A couch's lower arm is a welded steel box, 1,500 mm between its two upright joint axes. This part closes the box round each joint. Eight are needed a year.

In mm, from the joint's axis and the upper face of the bottom plate:

- Side walls, 8 thick with outer faces at ±230, end level with the axis.
- Bottom and top plates leave 220 between them and end in an arc of radius 239.8.
- An upright tube of radius 180 stands inside.
- Two outer covers hang on M5 studs at heights 114 and 187, each at 15°, 90° and 165° from one side wall round to the other.
- Leads of a touch sensor, up to 5 thick, pass through at height 40, at 20° and 160°.
- The box carries up to 16.6 kN·m at the shoulder.

The wall has to carry on the side walls without a step, so it is the same 8 mm S355 plate, rolled to half a circle of outside radius 230 and cut 220 high. A closed round end keeps the box stiff right up to the joint, where the moment is highest, and needs one bent plate instead of several flat ones with corner welds.

Both plates stand out 9.8 beyond it, which gives a ledge for the outside welds. Inside, 42 remain to the upright tube, enough for the sensor's leads.

The 8 thickness also holds the M5 threads directly, so the six cover studs need no welded nuts. Two 13 mm holes let the leads through.

CAD program (CadQuery, mm):

```python
"""Beam end."""

import math
import cadquery as cq

SKIRT_LEAD_ANGLES = (20, 160)  # each bumper has a lead near both ends
SKIRT_LEAD_Z = 75
SKIRT_LEAD_D = 13
BEAM_WALL_R = 230
BEAM_T = 10
BEAM_WALL = 8
BEAM_Z = (25, 265)
BEAM_H = BEAM_Z[1] - BEAM_Z[0] - 2 * BEAM_T
SKIRT_POST_Z = 149
END_ANGLES = (15, 90, 165)
HOOD_POST_Z = 222


def sin(a):
    return math.sin(math.radians(a))


def cos(a):
    return math.cos(math.radians(a))


def polar(r, a):
    return r * cos(a), r * sin(a)


def drill(body, z, angles, d):
    """Radial holes through the wall, from the z axis outwards."""
    for a in angles:
        plane = cq.Plane(origin=(0, 0, z), xDir=(0, 0, 1), normal=(*polar(1, a), 0))
        body = body.cut(cq.Workplane(plane).circle(d / 2).extrude(BEAM_WALL_R + 1))
    return body


BEAM_FOOT = BEAM_Z[0] + BEAM_T
INNER_R = BEAM_WALL_R - BEAM_WALL

end = (
    cq.Workplane("XY")
    .moveTo(BEAM_WALL_R, 0)
    .threePointArc((0, BEAM_WALL_R), (-BEAM_WALL_R, 0))
    .lineTo(-INNER_R, 0)
    .threePointArc((0, INNER_R), (INNER_R, 0))
    .close()
    .extrude(BEAM_H)
)
for z in (SKIRT_POST_Z, HOOD_POST_Z):
    end = drill(end, z - BEAM_FOOT, END_ANGLES, 5)
end = drill(end, SKIRT_LEAD_Z - BEAM_FOOT, SKIRT_LEAD_ANGLES, SKIRT_LEAD_D)

result = end
```
